A finger-bend switch sits on the back of a fabric glove, and this is its housing. Origin on its sole, x toward the fingertip. A plunger slides along x at z = 6. Its 3.4 mm shank leaves toward an anchor at x = 7.5. Its collar, 5.6 mm across, moves between x = -16 and -5.6.

Two brass strips, 2.2 x 0.3 mm, lie left and right of the plunger with inner faces 3.1 mm off its axis. Their feet stand on a wall at x = -5, and at x = -9 they have edges 2.51 mm wide that should bite. They run out behind x = -17, where a glued cap, 10.6 mm wide, closes the rear. The cap's underside is at z = 1.55 and it ends at x = -22.5, apart from a 4.8 mm nose round its lead.

The finger folds at x = 2. Neighbouring switches are 19 mm apart. The plunger must not cock, and the housing must stay put on the cloth. 100,000 a year.

Everything inside goes in from behind, so the housing is one ABS box, drawn along the plunger's axis and open at the rear. It is 13.5 mm long and 10.6 mm square, with a front wall of 1.5 mm.

The chamber is 5.8 mm square and guides the collar above and below. At the sides, where the grooves lie, the strips stop it after 0.3 mm. In front a round nose reaches to x = 0.5. With the wall it gives the shank 5.5 mm of guide, bored 3.6 mm. Shank and collar are held far apart, which keeps the plunger from cocking.

A groove in each side takes a strip. It is 2.3 mm wide at the front and dovetailed by 0.06 mm a side, so the wide edges bite and the strip cannot fall inward.

Two flat flanges, each with two 1.1 mm holes, are sewn to the glove. The rear one runs 8.5 mm back, under the cap, so that its holes lie clear behind it. The front one stops at x = -0.5, short of the fold. The four holes lie across the draw, so side pins form them, and are pulled back before the part leaves the tool.

The front flange is 9.8 mm wide at its root, and its long edges are rounded to 0.7 mm. So its lower corners lie 0.04 mm inside the box's rounded corners behind them, and the part leaves the tool. At 10.05 mm, rounded to 0.3 mm, they would stand 0.2 mm outside and lock it in.

The model, in CadQuery:

```python
"""Sensor body."""

import math
import cadquery as cq

DRAFT = 1
TAPER = math.tan(math.radians(DRAFT))
STITCH_D = 1.1
SENSOR_W, SENSOR_H, SENSOR_REAR, SENSOR_FRONT, STEM_H = 10.6, 10.6, -17, -3.5, 6
STEM_D = 3.4
GUIDE_D = 5.6
GUIDE_FRONT = 0.5
FLANGE_L, FLANGE_Y = 3, 3.5  # flat ends with two holes, through which the housing is sewn on
STEM_PLAY = 0.1
CHAMBER, CHAMBER_R, SENSOR_WALL = 5.8, 1.5, 1.5
CAP_L = 5.5
STRIP_T = 0.3
CONTACT_W = 2.2
CONTACT_Y = 3.1
DOVETAIL = 0.06


def turned(points, z=0):
    """A solid of revolution along x through (x, radius)."""
    profile = [(points[0][0], 0), *points, (points[-1][0], 0)]
    return cq.Workplane("XY", origin=(0, 0, z)).polyline(profile).close().revolve(360, (0, 0, 0), (1, 0, 0))


def drafted_block(x0, x1, width, height, radius, taper=TAPER):
    """A rounded block that has these sizes at x0 and narrows toward x1."""
    less = abs(x1 - x0) * taper
    root = cq.Sketch().rect(width, height).vertices().fillet(radius)
    end = cq.Sketch().rect(width - 2 * less, height - 2 * less).vertices().fillet(radius - less)
    return (
        cq.Workplane("YZ", origin=(x0, 0, 0))
        .placeSketch(root, end.moved(cq.Location(cq.Vector(0, 0, x1 - x0))))
        .loft()
    )


CHAMBER_FRONT = SENSOR_FRONT - SENSOR_WALL
GROOVE_W = CONTACT_W + 0.1  # at the chamber's front wall
BODY_FLANGES = [(SENSOR_REAR, -1, CAP_L + FLANGE_L), (SENSOR_FRONT, 1, FLANGE_L)]  # root, way, reach


def flange_holes(flanges):
    return [(root + way * (reach - FLANGE_L / 2), y) for root, way, reach in flanges for y in (-FLANGE_Y, FLANGE_Y)]


def dovetails(grow):
    """The section of both contacts' grooves, across the chamber."""
    side = [(CHAMBER / 2 - 0.1, GROOVE_W / 2), (CONTACT_Y + STRIP_T, GROOVE_W / 2 + DOVETAIL)]
    corners = [(y + grow, way * (z + grow)) for way in (-1, 1) for y, z in side[::-way]]
    return [*corners, *((-y, -z) for y, z in corners)]


outside = drafted_block(SENSOR_REAR, SENSOR_FRONT, SENSOR_W, SENSOR_H, 1.2).translate((0, 0, SENSOR_H / 2))
chamber = drafted_block(CHAMBER_FRONT, SENSOR_REAR, CHAMBER, CHAMBER, CHAMBER_R, taper=-TAPER / 2).translate((0, 0, STEM_H))
grooves = (
    cq.Workplane("YZ", origin=(CHAMBER_FRONT, 0, STEM_H))
    .polyline(dovetails(0))
    .close()
    .workplane(offset=SENSOR_REAR - CHAMBER_FRONT)
    .polyline(dovetails((CHAMBER_FRONT - SENSOR_REAR) * TAPER / 2))
    .close()
    .loft()
)
rear = drafted_block(SENSOR_REAR, SENSOR_REAR - BODY_FLANGES[0][2], SENSOR_W - 0.2, SENSOR_WALL, 0.3).translate((0, 0, SENSOR_WALL / 2))
front = drafted_block(SENSOR_FRONT, SENSOR_FRONT + FLANGE_L, SENSOR_W - 0.8, SENSOR_WALL, 0.7).translate((0, 0, SENSOR_WALL / 2 + 0.3))  # inside the box's rounded corners, so that it leaves the tool
guide = turned([(SENSOR_FRONT, GUIDE_D / 2), (GUIDE_FRONT, GUIDE_D / 2 - 0.05)], z=STEM_H)
stem_hole = turned([(GUIDE_FRONT, STEM_D / 2 + STEM_PLAY), (CHAMBER_FRONT, STEM_D / 2 + STEM_PLAY + 0.04)], z=STEM_H)
stitch_holes = (
    cq.Workplane("XY")
    .pushPoints(flange_holes(BODY_FLANGES))
    .circle(STITCH_D / 2)
    .extrude(1.5 * SENSOR_WALL, both=True)
)

body = (
    outside.union(rear)
    .union(front)
    .union(guide)
    .cut(chamber)
    .cut(grooves)
    .cut(stem_hole)
    .cut(stitch_holes)
)

result = body
```
